An engine's crank has a keyed taper at each end, and an M10 screw in the crank must draw a steel hub home on it with about 15 kN; this washer passes the screw's pull to the hub. The hub's face is 1 mm beyond the end of the crank, its bore is 32 mm wide there, and the face lies in a round recess of 56 mm, while the screw's head is 16 mm across. Everything turns at 5,700 rpm, and 40 washers are needed a year.

A standard M10 washer would drop into the 32 mm bore and clamp the crank's end instead of the hub. This one is 44 mm across, so it bears on a ring about 5 mm wide and still clears the 56 mm recess by 6 mm all round.

It has to bridge the bore without dishing. From the head's pressure ring to the bore's edge is about 10 mm, so 15 kN bends a section across the diameter with 46 N·m. At 5 mm thick that is about 330 MPa, which 42CrMo4 holds. At 3 mm it would be over 900 MPa.

The washer is turned from bar and parted off. Bore and rim come from one chucking, which keeps it balanced. The bore is 11 mm, and the edges have 0.5 mm chamfers.

The part in build123d (millimetres):

```python
"""Crank washer."""

from typing import NamedTuple
from build123d import *

class Turned(NamedTuple):
    """A round piece along z: where it starts, and its steps outside and inside as (diameter, end), or for a cone (diameter, end, diameter at the end)."""
    start: float
    outside: list
    inside: list = []


CLEARANCE = {3: 3.4, 4: 4.5, 5: 5.5, 6: 6.6, 8: 9, 10: 11}
LEAD_IN = 0.5
TAPER = 1 / 10  # DIN 1448 shaft ends
CRANK_WASHER_T = 5
CRANK_WASHER = Turned(0, [(44, CRANK_WASHER_T)], [(CLEARANCE[10], CRANK_WASHER_T)])


def side_points(start, steps, inside=False):
    """One side of a turned piece as (radius, z), with a lead-in on every open edge but those of a groove or a steep cone."""
    sign, points = -1 if inside else 1, []
    radii, ends = [(d / 2, (cone[0] if cone else d) / 2) for d, _, *cone in steps], [start] + [step[1] for step in steps]
    groove = [0 < k < len(radii) - 1 and not inside and radii[k - 1][1] > r < radii[k + 1][0] for k, (r, _) in enumerate(radii)]
    for k, (first, last) in enumerate(radii):
        slope = (last - first) / (ends[k + 1] - ends[k])
        for r, z, other, way in ((first, ends[k], k - 1, 1), (last, ends[k + 1], k + 1, -1)):
            step = sign * (r - radii[other][way > 0]) if 0 <= other < len(radii) else 2 * LEAD_IN
            lead = 0 if step <= 0 or not r or abs(slope) > TAPER or 0 <= other < len(radii) and groove[other] else min(LEAD_IN, step / 2)
            points += [(r - sign * lead, z), (r + way * lead * slope, z + way * lead)][::way] if lead else [(r, z)]
    return list(dict.fromkeys(points))


def half_section(piece):
    bore = side_points(piece.start, piece.inside or [(0, piece.outside[-1][1])], inside=True)
    with BuildSketch(Plane.XZ) as section:
        Polygon(*side_points(piece.start, piece.outside), *reversed(bore), align=None)
    return section.sketch


piece = CRANK_WASHER

with BuildPart() as part:
    revolve(half_section(piece), Axis.Z)

result = part.part
```
